A folding camera mast on a field robot turns on an M8 bolt, 27.2 mm above an aluminium deck plate, and so does the foot of the stay that locks it. This piece is the ear that holds such a bolt. Two of them stand on either side of the 30 mm square mast and are squeezed with 2 kN onto friction washers, 24 mm across, which give 9 N m in all. A third holds the stay, against another such washer. When somebody pushes the camera back with 50 N, the stay pushes on its ear with 270 N, backward and down at 43°. The deck is out in all weathers. Each robot takes three, so 75 are made a year.

One shape serves mast and stay, since both have the same bolt, washer and pivot height. It is laser cut from 4.76 mm 5052 plate, which welds to the aluminium deck and needs no bend.

The lug is 24 mm wide, so the friction washer is backed over its whole width. The 8.3 mm hole lets the M8 bolt turn, and 12 mm of plate stand above its centre, with the corners rounded to 10 mm.

The stay's push is the harder case. Its level part, 270 × cos 43° = 197 N, bends the lug at the deck with 5.4 N m. Over a section of 24 × 4.76 mm that gives 12 MPa. The downward part, acting a few millimetres beside the plate, adds about as much. The mast's friction adds at most 4.5 N m to each of its two lugs, or 10 MPa. Both are low enough for plate softened by welding.

The model, in CadQuery:

```python
"""Mast lug. Origin: the bolt's axis, on one face of the plate; y points up, and the deck lies at y = -27.24."""

import cadquery as cq

PLATE = 4.76
FRAME_TOP = 1238
SPINE_H = 50
SPINE_TOP = FRAME_TOP + SPINE_H
PIVOT_Z = 1320
DECK = SPINE_TOP + PLATE
LUG_W = 24

lug = (
    cq.Workplane("XY", origin=(0, DECK - PIVOT_Z, 0))
    .box(LUG_W, PIVOT_Z - DECK + LUG_W / 2, PLATE, centered=(True, False, False))
    .edges("|Z")
    .edges(">Y")
    .fillet(10)
    .faces(">Z")
    .workplane(origin=(0, 0, 0))
    .hole(8.3)
)

result = lug
```
